- Centre conductor between an N socket and a copper strap: 4.5 A, 316 V peak, 13.56 MHz.
- Datum: the strap's face; distances along the rod's axis (mm).
- The strap is clamped to the rod's end by an M4 screw from the other side.
- An insulating sleeve of 8.1 bore holds the rod from 138 to 213.5.
- The socket's rear face is at 214. Its fixed pin, 3 in diameter, reaches back to 203. Keep the rod at least 3 from the socket.
- The pin enters a bought sprung contact, 5 outside and 10 long, pressed into the rod. At least 5 of the pin must be held.
- The rod slides in from the strap's end. Tightening the strap's screw must not twist the pin or contact.
- 200 a year.

The rod is turned from 8 mm copper, to slide in the sleeve's 8.1 mm bore, and silver plated. RF current uses only the outer 0.02 mm, so its resistance is about 8 milliohm and 4.5 A loses under 0.2 W.

It is 210 mm long. That leaves 4 mm to the socket and puts 7 mm of the pin inside the contact. The contact's seat is 5 mm in diameter and 10 mm deep, with a slightly smaller bore of 4.8 mm running 1 mm further.

The strap's end is tapped M4, 11 mm deep, with the drilled core going 2.5 mm further for chips. A 3 mm cross hole, 22 mm from this end and well clear of the sleeve, takes a bar. The bar holds the rod while the screw is tightened, so the torque never reaches the pin.

CAD program (build123d, mm):

```python
"""Input rod. The strap's face is at z = 0, and distances from it run towards -z."""

from build123d import *

LENGTH = 300
SHEET = 2
INNER_Y = LENGTH - SHEET
MOUNT_Y = 166
CAP_LONG = 84
TERMINAL_Y = MOUNT_Y - CAP_LONG
TAP_DEEP, CHIP_ROOM = 11, 2.5  # blind threads
ROD = 8
TOMMY = 3
TOMMY_AT = 22
ROD_LONG, CONTACT, CONTACT_LONG = INNER_Y - 4 - TERMINAL_Y - SHEET, 5, 10
REAM = 0.2
DOWN = (180, 0, 0)
UNDER = (Align.CENTER, Align.CENTER, Align.MAX)


def at_x(x):
    """A plane across x; its coordinates are (y, z)."""
    return Plane.YZ.offset(x)


def punches(plane, centres, diameter, reach=SHEET):
    """Tools for round holes, reaching equally far to both sides of the plane."""
    with BuildPart() as tools:
        with BuildSketch(plane), Locations(*centres):
            Circle(diameter / 2)
        extrude(amount=reach, both=True)
    return tools.part


def blind_thread(size, core, deep=TAP_DEEP):
    """A tapped blind hole below z = 0, with the rest of its drilled core."""
    with BuildPart() as hole:
        Cylinder(size / 2, deep, align=UNDER)
        Cylinder(core / 2, deep + CHIP_ROOM, align=UNDER)
    return hole.part


with BuildPart() as rod:
    Cylinder(ROD / 2, ROD_LONG, align=UNDER)
    add(blind_thread(4, 3.3), mode=Mode.SUBTRACT)
    with Locations(Location((0, 0, -ROD_LONG), DOWN)):
        CounterBoreHole((CONTACT - REAM) / 2, CONTACT / 2, CONTACT_LONG, CONTACT_LONG + 1)  # seat of the sprung contact for the socket's pin
    add(punches(at_x(0), [(0, -TOMMY_AT)], TOMMY, ROD), mode=Mode.SUBTRACT)  # a bar here keeps the screw's torque off that pin

result = rod.part
```
